The tail of a 65 g floor robot rests on this part, which turns freely on a fixed axle. In a bend the tail swings and the part has to slide sideways.

- Datum: the axle's centre.
- The axle is a smooth epoxy cylinder, 2.7 mm in diameter and 5.2 mm long. Beyond it run 0.8 mm wires, bedded in solder that reaches 1.0 mm below the centre.
- The part sits in a slot 11.8 mm wide, centred on the axle, in a plate whose underside is 1.1 mm above the centre. The slot's front edge is 3.5 mm ahead.
- The solder must clear the floor by 2 mm.
- Load: 0.22 N running, about 13 N when a battery is pressed in.
- Only 0.05 N is available to slide it sideways.
- It is threaded on before the axle's wires are bent.
- Smooth indoor floors, up to 1 m/s; 20,000 a year.

Sideways sliding picks the material: 0.05 N over 0.22 N allows a friction of no more than about 0.23. HDPE, at about 0.2, just passes; rubber would hold the tail fast. It also runs dry on the epoxy axle. The shape is a plain tube, so it is cut from extruded stock.

The outside is 6.5 mm. With the bore's play taken up, the solder clears the floor by 2.1 mm. At the plate's underside the roller reaches about 3.1 mm forward, inside the slot's 3.5.

The bore is 3 mm, 0.3 over the axle, so it turns loosely and also passes over the solder's thin ends. Under 13 N the bearing pressure is 13/(2.7 × 5.2) = 0.9 MPa, which is light for HDPE.

At 10 mm long it floats 0.9 mm to each side, and the slot keeps it on the axle without clips.

The model, in build123d:

```python
"""Roller, its middle at the origin. Z runs along the axle, which lies level in use."""

from build123d import *

ROLLER_D = 6.5
ROLLER_L = 10
ROLLER_BORE = 3

with BuildPart() as roller:
    Cylinder(ROLLER_D / 2, ROLLER_L)
    Hole(ROLLER_BORE / 2)

result = roller.part
```
